- Axle for a roller between two levers on a breaker's main shaft. One such roller holds the closed breaker against its latch, and another strikes a damper at opening.
- Datum: the outer face of the right lever. The levers are 5 mm thick and 12 mm apart, so their outer faces are 22 mm apart. Each has a 10 mm hole.
- The roller turns on a drawn cup needle bearing, 10 x 14 x 10 mm, without an inner ring.
- A spring's coil passes 3 mm outside the right lever. Outside the left one 13 mm are free.
- Load: closed, the main shaft pushes with 125 N m, and the latch takes its thrust at a lever of 40.7 mm.
- The pin must come out for service.
- 10,000 operations, indoors and greased. Yearly need: 3,000.

With no inner ring, the needles run on the pin itself. That decides the material: 16MnCr5, turned, case hardened to 60 HRC and ground to 9.99 mm. A soft pin would be dented by the needles.

The latch thrust is 125 / 0.0407, about 3,070 N. Taken as a point load midway between the levers' middles, 17 mm apart, it bends the pin with 3,070 x 17/4 / 98 = 133 MPa. The tough core carries that easily, so the bearing's bore can set the diameter.

A head 14 mm across holds the pin on the right. It is only 2 mm thick, because the spring's coil passes 3 mm from the lever. On the left, where there is room, a groove of 8 mm root takes a standard retaining clip. The groove starts 0.2 mm beyond the lever, outside the bending load. With the spring unhooked and the clip off, the pin pulls out toward the right.

The model, in CadQuery:

```python
"""Roller pin."""

import cadquery as cq

RACE_PLAY = 0.01  # a journal on which needles run, off its size
CLIPS = {6: (5, 11, 0.7), 10: (8, 16, 1), 12: (9, 18.5, 1.1), 16: (12, 23, 1.3)}  # shaft: groove, outside and thickness of its DIN 6799 clip
CLIP_GAP = 0.2  # end play under a clip
PIN_HEAD = 2
LEVER_T = 5
LATCH_GAP = 12
SMALL_PIN_D = 10
LATCH_OUT = LATCH_GAP / 2 + LEVER_T


def groove(d, face):
    """The groove of a DIN 6799 clip that stands beyond a face on a shaft along z."""
    root, _, t = CLIPS[d]
    return (
        cq.Workplane("XY", origin=(0, 0, face + CLIP_GAP))
        .circle(d)
        .circle(root / 2)
        .extrude(t + 0.05)
    )


def headed_pin(d, grip, play, lead=0.5):
    head = (
        cq.Workplane("XY")
        .circle((d + 4) / 2)
        .extrude(-PIN_HEAD)
        .faces("<Z")
        .edges()
        .chamfer(lead)
    )
    shaft = (
        cq.Workplane("XY")
        .circle((d - play) / 2)
        .extrude(grip + 3.5)
        .faces(">Z")
        .edges()
        .chamfer(lead)
    )
    return head.union(shaft).cut(groove(d, grip))


result = headed_pin(SMALL_PIN_D, 2 * LATCH_OUT, play=RACE_PLAY)
```
